- Houses the control board and radio receiver of a remote-controlled vehicle, inside its hull.
- Datum: centre of the footprint on a flat mounting plate with M5 threads at (±93, ±71).
- Board: 124 x 108 x 1.6, centred at (0, -10), holes at ±36 and ±49 from its centre.
- Receiver: 50 x 20 x 12, two holes 40 apart, beside the board.
- Thirteen sealed M12 sockets, each with a 15 mm hexagon nut: six in the left wall, six in the right, one in the wall at the -y end.
- A flat lid closes it on a 3 mm foam seal that must be squeezed to 2.
- Condensation and vibration; board and lid are opened for repair.
- 50 a year.

Thirteen ports, ten screw posts and four feet would take several set-ups to machine, and 50 a year don't justify a mould. Printed in PA12 powder, they all come in one piece.

The box is 170 x 150 with 3 mm walls. Socket holes are 12.5 wide, 36 above the base and at least 20 apart, so the nuts, 17.3 over their corners, don't meet.

Four posts hold the board 10 up, clear of its soldered side. Two taller ones carry the receiver at 30. All have 2.3 pilot holes for thread-forming screws, so there are no inserts to fit.

The rim ends at 50, while a 6 mm stop on each corner post rises to 52. The lid lands on these stops, which leaves the foam its 2 mm. The feet are 4 thick and lie outside the walls, so the mounting screws don't pierce the sealed space.

The model, in build123d:

```python
"""Control box."""

from build123d import *

GASKET_FITTED = 2
CLEAR = {3: 3.4, 4: 4.5, 5: 5.5, 6: 6.6, 8: 9, 10: 11, 12: 13.5}  # ISO 273 clearance holes
SOCKET_HOLE = 12.5
FOOT_T = 4
BOX = (170, 150, 52)
BOX_WALL = 3
LID_STOP = 6
LID_SCREWS = [(s * (BOX[0] / 2 - 6), t * (BOX[1] / 2 - 6)) for s in (1, -1) for t in (1, -1)]
BOARD_Y = -10
BOARD_UP = 10
BOARD_HOLES = [(s * 36, t * 49) for s in (1, -1) for t in (1, -1)]
PLUG_YS = (-40, -20, 0, 20, 40)
DATA_X = 45
RECEIVER_Y, RECEIVER_SCREW, RECEIVER_UP, GLAND_UP = 54, 20, 30, 36
GLAND_YS = [BOARD_Y + y for y in PLUG_YS] + [RECEIVER_Y]
FEET = {  # M5 holes in the feet of each unit on the equipment plate
    "controller": [(s * 32, t * 81) for s in (1, -1) for t in (1, -1)],
    "bus": [(-44, 0), (44, 0)], "contactor": [(-36, 0), (36, 0)], "converter": [(-44, 0), (44, 0)],
    "box": [(s * (BOX[0] / 2 + 8), t * (BOX[1] / 2 - 4)) for s in (1, -1) for t in (1, -1)],
}
UP = (Align.CENTER, Align.CENTER, Align.MIN)


def about(centre, points):
    return [(centre[0] + x, centre[1] + y) for x, y in points]


def cut_circles(points, d):
    """Round holes in the open sketch."""
    with Locations(*points):
        Circle(d / 2, mode=Mode.SUBTRACT)


def rod(d, z0, z1, points=((0, 0),), mode=Mode.ADD):
    """Cylinders along Z on the open part."""
    with Locations(*[(x, y, min(z0, z1)) for x, y in points]):
        Cylinder(d / 2, abs(z1 - z0), align=UP, mode=mode)


def bore(d, z0, z1, points=((0, 0),)):
    rod(d, z0, z1, points, Mode.SUBTRACT)


PILOT = 2.3  # for 2.9 thread-forming screws
BOX_POSTS = [(about((0, BOARD_Y), BOARD_HOLES), BOARD_UP), ([(RECEIVER_SCREW, RECEIVER_Y), (-RECEIVER_SCREW, RECEIVER_Y)], RECEIVER_UP), (LID_SCREWS, BOX[2])]

w, l, h = BOX
with BuildPart() as box:
    with BuildSketch():
        RectangleRounded(w, l, 6)
    extrude(amount=h - GASKET_FITTED)
    with BuildSketch():
        with Locations(*[(0, y) for x, y in FEET["box"] if x > 0]):
            SlotCenterToCenter(2 * FEET["box"][0][0], 14)
        cut_circles(FEET["box"], CLEAR[5])
    extrude(amount=FOOT_T)
    with BuildSketch(Plane.XY.offset(BOX_WALL)):
        RectangleRounded(w - 2 * BOX_WALL, l - 2 * BOX_WALL, 3)
    extrude(amount=h, mode=Mode.SUBTRACT)
    for points, top in BOX_POSTS:
        rod(7 if top == BOARD_UP else 10, 0, min(top, h - GASKET_FITTED), points)
        rod(LID_STOP, 0, top, points)
        bore(PILOT, top - 8.5, top, points)
    with BuildSketch(Plane.YZ.offset(-w / 2), Plane.YZ.offset(w / 2 - BOX_WALL)):  # M12 sockets
        with Locations(*[(y, GLAND_UP) for y in GLAND_YS]):
            Circle(SOCKET_HOLE / 2)
    extrude(amount=BOX_WALL, mode=Mode.SUBTRACT)
    with BuildSketch(Plane.XZ.offset(l / 2 - BOX_WALL)):
        with Locations((DATA_X, GLAND_UP)):
            Circle(SOCKET_HOLE / 2)
    extrude(amount=BOX_WALL, mode=Mode.SUBTRACT)

result = box.part
```
